A motor sticks out of the side of our robot's shoulder casting, and it needs a cover against spatter and knocks. Datum: the motor's axis on the casting's flat seat; x forward, z up.

The seat's outline is a band round circles of radius 109 at (0, 0), 32 at (-72, -120) and 38 at (-50, -120), hollowed by a 44 mm arc about (46, -150). M4 threads stand at (±103, 0), (-18, 101) and (-52, -151). In the seat's top edge, at (0, 108), a slot 12 mm long, 3.2 mm wide and 0.7 mm deep clears the stub that the mould's gate leaves under the rim.

From the seat, the motor's 130 mm square body stands out 40 mm and its 86 mm round tail 70 mm. Two plugs point down and slightly back, up to 104 mm from the axis and 63 mm out. The cover comes off for service with one hex key. Nothing limits it outward. 600 a year.

The cover carries no load but meets sparks, so it is flame-retardant PC-ABS. At 600 a year, a mould pays for a curved, bevelled shell that would be slow to fold and weld in sheet.

It follows the seat's outline, tail included, so the plugs have room below the motor. The sides rise 42 mm almost straight, with about 1.4° of draft, past the square body. They then slope inward over another 36 mm, because only the slimmer tail and one plug reach that far. With a 3 mm wall the inside is 75 mm deep, 5 mm more than the motor needs.

The four screws sit at the bottom of grooves that are open outward, on 4 mm floors close to the seat. Short M4 screws therefore do, and a straight key reaches them. Behind each groove the wall is carried round as a boss, and inside corners are rounded so that the melt flows and the shell does not crack there.

CAD program (build123d, mm):

```python
"""Shoulder cap. Origin: the motor's axis on the seat; x backward, y up, z outward. CAP and CAP_SCREWS are listed with x forward, and mirrored in cap_cover."""

import functools
import math
from typing import NamedTuple
from build123d import *

DRAFT = 1.2
LEAD = 0.5
SKIN, COVER_FLOOR = 3, 4  # mouldings: wall, and what lies under a screw's head
COVE = SKIN / 2
GATE_LAP = 2
SCREW_SLOT = 1.6  # the travel of a screw in a slotted hole; this cover has none
CLEAR = {3: 3.4, 4: 4.5, 5: 5.5, 6: 6.6, 8: 9, 10: 11, 12: 13.5}
HEAD = {3: (5.5, 2.5), 4: (7, 3), 5: (8.5, 4), 6: (10, 5), 8: (13, 6), 10: (16, 8), 12: (18, 10)}  # ISO 4762: head, key
BARREL_R = 109
CAP = [(0, 0, BARREL_R), (-72, -120, 32), (-50, -120, 38), (46, -150, -44)]  # the circles round which the cap's outline runs, from the motor's axis, with x forward
CAP_DEPTH, CAP_BEVEL = 42, (36, 26)  # its straight part; the bevel's length and fall
Y = Vector(0, 1, 0)
Z = Vector(0, 0, 1)
CUT = Mode.SUBTRACT


def level(z):
    return Plane.XY.offset(z)


def polar(r, angle, about=(0, 0)):
    return about[0] + r * math.cos(math.radians(angle)), about[1] + r * math.sin(math.radians(angle))


def hull(circles, inset=0):
    """The face inside a band laid round circles (u, v, r), listed anticlockwise; a negative r is a hollow."""
    circles, touches, edges = [(u, v, r - inset) for u, v, r in circles], [], []
    for (u0, v0, r0), (u1, v1, r1) in zip(circles, circles[1:] + circles[:1]):
        angle = math.degrees(math.atan2(v1 - v0, u1 - u0) - math.acos((r0 - r1) / math.hypot(u1 - u0, v1 - v0)))
        touches.append((Vector(polar(r0, angle, (u0, v0))), Vector(polar(r1, angle, (u1, v1)))))
    for (a, b), (c, _) in zip(touches, touches[1:] + touches[:1]):
        edges += [Edge.make_line(a, b), Edge.make_tangent_arc(b, (b - a).normalized(), c)]
    return Face(Wire(edges))


def disc(r, at=(0, 0)):
    return Face(Wire.make_circle(r, Plane((*at, 0))))


def shrunk(outline, by):
    """An outline (a face, or circles for hull) moved inward."""
    if isinstance(outline, Face):
        return Face(outline.outer_wire().offset_2d(-by, Kind.INTERSECTION)) if by else outline
    return hull(outline, by)


def drawn(outline, plane, depth, draft=DRAFT, inset=0):
    """An outline drawn out of a plane by depth (either way), narrowing by the draft."""
    near, far = (shrunk(outline, inset + by).outer_wire() for by in (0, abs(depth) * math.tan(math.radians(draft))))
    return Solid.make_loft([plane * near, plane.offset(depth) * far], ruled=True)


def prism(face, plane, depth):
    return Solid.extrude(plane * face, plane.z_dir * depth)


def gate_at(u, v, out):
    """The middle of a cover's gate, from a point of the rim's outer edge; its x looks outward."""
    return Plane(Vector(u, v) - out * GATE_LAP / 2, x_dir=out, z_dir=Z).location


CAP_SCREWS = [(*polar(BARREL_R - 6, 0), 0), (*polar(BARREL_R - 6, 100), 100), (*polar(BARREL_R - 6, 180), 180), (-52, -151, 270)]  # place, and the way its groove opens
CAP_GATE = gate_at(0, BARREL_R, Y)


def coved(room, r):
    """Rounds the creases of a cover's room, over its seat."""
    room = room.solid()
    bend = lambda edge: Vector.get_angle(*(face.normal_at(edge @ 0.5) for face in sides[edge]))
    sides = {}
    for face in room.faces():
        for edge in face.edges():
            sides.setdefault(edge, []).append(face)
    creases = [edge for edge in sides if len(sides[edge]) == 2 and edge.bounding_box().max.Z > LEAD and bend(edge) > 15]
    return room.fillet(r, creases) if creases else room


class Cover(NamedTuple):
    outer: Solid
    room: Solid
    screws: list  # place, and the way in which the groove opens
    screw: int
    gate: Location = None
    ports: tuple = ()
    flares: tuple = ()  # notches whose faces all lean, on past the wall
    slotted: tuple = ()  # the screws whose holes are slots along x

    def grooves(self, grow=0, floor=COVER_FLOOR, flare=1):
        r, depth = HEAD[self.screw][0] / 2 + 0.8 + grow, self.outer.bounding_box().max.Z + 2
        return [drawn([(u, v, r), (*polar(18, angle, (u, v)), r + flare)], level(floor), depth, -DRAFT) for u, v, angle in self.screws]

    def holes(self):
        r, slot = CLEAR[self.screw] / 2, SCREW_SLOT / 2
        return [prism(hull([(u - slot, v, r), (u + slot, v, r)]) if k in self.slotted else disc(r, (u, v)), level(-1), COVER_FLOOR + 2) for k, (u, v, _) in enumerate(self.screws)]

    def hollow(self):
        """The room, less the bosses behind the grooves, with its corners rounded."""
        return coved(coved(self.room, SKIN) - self.grooves(SKIN - 0.5, -2, flare=4), COVE)


def flipped(places):
    return [(-u, v, 180 - angle) for u, v, angle in places]


@functools.cache
def cap_cover():
    outline, (length, fall) = [(-u, v, r) for u, v, r in CAP[::-1]], CAP_BEVEL

    def body(wall):
        steps = [(-wall, wall), (CAP_DEPTH - wall / 3, wall + 1), (CAP_DEPTH + length - wall, fall + wall / 2)]
        return Solid.make_loft([level(z) * hull(outline, inset).outer_wire() for z, inset in steps], ruled=True)
    return Cover(body(0), body(SKIN), flipped(CAP_SCREWS), 4, CAP_GATE)


cover = cap_cover()

with BuildPart() as shell:
    add(cover.outer)
    add(cover.hollow(), mode=CUT)
    add([*cover.grooves(), *cover.holes(), *cover.ports, *cover.flares], mode=CUT)

result = shell.part
```
